The base of a telescopic mast spreads its load into an aluminium table 15 mm thick, on a machine used outdoors and built 20 times a year. From the mast's axis, the table has eight M8 threads, at 78 mm one way and 36 mm the other in every combination; a round socket of 112 mm outside diameter and four 8 mm gussets on the diagonals, reaching out to 122 mm, are welded on top. A push of 100 N at the mast's head gives 600 N m here from any direction, and on the table the near edge of a cable guide lies 97 mm to the left of the axis and that of a pipe nut 96.7 mm to the right.

Under 600 N m, the outer screws each pull about 600,000 × 78 / 29,520 = 1.6 kN, which M8 in aluminium takes easily. The plate's task is to carry that pull to the socket without bending much.

I make it a 190 mm square, 10 mm thick. The sides stay at least 1.7 mm clear of the cable guide and the nut. The corners reach about 132 mm from the axis, so each diagonal gusset stands on plate to its full length; a disc that cleared the same neighbours would end at 96 mm.

The material is 6061-T6, which can be welded to socket and gussets of the same alloy. The outline is laser-cut with 6 mm corners, and the eight holes are drilled to 9 mm. Their places in pairs beside each corner leave the screw heads about 19 mm clear of the gussets, enough for a key.

CAD program (CadQuery, mm):

```python
"""Foot plate."""

import cadquery as cq

CLEAR = {3: 3.4, 4: 4.5, 5: 5.5, 6: 6.6, 8: 9, 10: 11}
FOOT, FOOT_SCREWS = (190, 10), (78, 36)


def both(v):
    return -v, v


def grid(xs, ys):
    return [(x, y) for x in xs for y in ys]


FOOT_HOLES = grid(both(FOOT_SCREWS[0]), both(FOOT_SCREWS[1])) + grid(both(FOOT_SCREWS[1]), both(FOOT_SCREWS[0]))

plate = (
    cq.Workplane("XY")
    .rect(FOOT[0], FOOT[0])
    .extrude(FOOT[1])
    .edges("|Z")
    .fillet(6)
    .faces(">Z")
    .workplane(origin=(0, 0, FOOT[1]))
    .pushPoints(FOOT_HOLES)
    .hole(CLEAR[8])
)

result = plate
```
